The longest linear stage of our liquid-handling robot lies along the back of the deck, open at the top. Dirt could fall on its lead screw. Please design a lid that stays in place while the stage moves.

Datum: the motor end of the stage's body, at mid-width, level with the body's end pieces; dimensions in mm. The body is 410 long. At each end there is a flat seat 10 long, from x = −10 to 0 and from 410 to 420. At x = −10 the motor's mount rises 12 above the seats.

The saddle's two uprights pass beside the lid, with 36 between their inner faces. Between them the saddle's middle runs 1.5 below the seats, and the bracket it carries runs 5 above them.

The lid has no support between its ends. It carries only its own weight and is wiped with 70% ethanol. 200 a year.

With the saddle's uprights passing on both sides, the lid can only be a strip held at its ends. I make it 34 mm wide, which leaves 1 mm to each upright. It covers the lead screw, while the slots beside it stay open.

It is 2.5 mm thick, so the bracket above still has 2.5 mm of room. Over the free 410 mm it sags under its own weight by about 5 × 0.0022 N/mm × 410⁴ / (384 × 69,000 × 44) = 0.3 mm, and the saddle runs 1.5 mm below.

The section is the same all along, so it is extruded aluminium, sawn to length and drilled. Four shallow grooves run along the top.

At 429.8 mm it covers both seats and leaves 0.2 mm to the motor's mount, so a saw cut slightly long still drops in. Two M3 screws at each end, 24 mm apart, go into the middle of the seats. They must have button heads, since the bracket comes over those at the motor end: 1.65 mm high, they leave it 0.85 mm, while cap heads, 3 mm high, would hit it.

The model, in FreeCAD:

```python
"""Long lid. z = 0 is the underside of the stage's body, 41 below the seats."""

import FreeCAD as App
import Part
from FreeCAD import Vector

UP = Vector(0, 0, 1)
FRONT = Vector(1, 0, 0)
CLEAR = {2: 2.4, 2.5: 2.9, 3: 3.4, 4: 4.5, 5: 5.5}


def grid(xs, ys, zs):
    return [Vector(x, y, z) for x in xs for y in ys for z in zs]


def both(size, middle=0):
    return middle - size, middle + size


STAGE_H = 41
LENGTHS = (410, 315, 138)
END_T = 10
LID_W, LID_T, LID_HOLE, LID_GAP = 34, 2.5, 12, 0.2


def holes(shape, points, d, depth, face=UP):
    """Holes sunk from points on a face that looks the given way."""
    return shape.cut([Part.makeCylinder(d / 2, depth, p, -face) for p in points])


def ribbed(start, end, count, deep):
    """The corners of count vee grooves between two points of an outline."""
    a, b = Vector(*start), Vector(*end)
    way = (b - a).normalize()
    inward = Vector(-way.y, way.x, 0)
    middles = [a + (b - a) * ((k + 1) / (count + 1)) for k in range(count)]
    return [(q.x, q.y) for m in middles for q in (m - way * (1.5 * deep), m + inward * deep, m + way * (1.5 * deep))]


def lid_section():
    top = (LID_W / 2, LID_T), (-LID_W / 2, LID_T)
    return [(-LID_W / 2, 0), (LID_W / 2, 0), top[0], *ribbed((11, LID_T), (-11, LID_T), 4, 0.6), top[1]]


def lid_holes(length):
    return grid((-END_T / 2, length + END_T / 2), both(LID_HOLE), [STAGE_H + LID_T])


length = LENGTHS[0]

start, end = LID_GAP - END_T, length + END_T
points = [Vector(start, y, STAGE_H + z) for y, z in lid_section()]
section = Part.Face(Part.makePolygon(points + points[:1]))
lid = section.extrude(FRONT * (end - start))
lid = holes(lid, lid_holes(length), CLEAR[3], LID_T)

result = lid
Part.show(result)
```
